The layshaft of a grinder's change gearbox carries five gears, pressed on one after another. In three places the facing sides of two neighbours must stand 46 mm apart, and each gear is pressed home against whatever fills that gap. That is the part wanted here, the same in all three places.

The shaft is 30.02 mm in diameter. The gears' bores have 1 mm chamfers. Their keys end inside the gears.

Keep an eye on the next shaft, 150 mm away: a sliding gear 249 mm across comes to turn right beside one of these gaps, and leaves 25.5 mm from the layshaft's axis.

The gears have straight teeth, so apart from the pressing there is hardly any endwise load. Oil bath, 120 pieces a year.

A plain sleeve is all that a fixed distance between two gears needs. It is turned from S235 tube, 46 mm long, with both ends faced, since they decide where the gears sit.

The bore is 30.2 mm. On a 30.02 mm shaft that leaves 0.18 mm of play, so the sleeve drops on by hand and only the gears need the press.

The outside diameter is the one real choice. The sliding gear on the next shaft allows a radius of 25.5 mm; at 38 mm across, the sleeve keeps 6.5 mm away from its teeth. The gears' bore chamfers begin at radius 16, and the sleeve's own 0.5 mm chamfer ends its face at 18.5, so a ring 2.5 mm wide, broken at the keyway, still bears on each gear. The load is light and the sleeve turns with the shaft, so nothing rubs and it stays unhardened.

CAD program (OpenSCAD, mm):

```openscad
// Long spacer.

$fn = 96;

GEAR_FACE = 20;
LOW = [19, 81, 30];
HIGH = [40, 60, 96];

bore = 30.2;
outside = 38;
height = HIGH[2] - LOW[2] - GEAR_FACE;
edge = 0.5;

// A turned sleeve from z = 0, with a chamfer of c on each corner of its section.
module sleeve(outside, bore, height, c) {
    ri = bore / 2;
    ro = outside / 2;
    rotate_extrude()
        polygon([
            [ri + c, 0], [ro - c, 0],
            [ro, c], [ro, height - c],
            [ro - c, height], [ri + c, height],
            [ri, height - c], [ri, c]
        ]);
}

sleeve(outside, bore, height, edge);
```
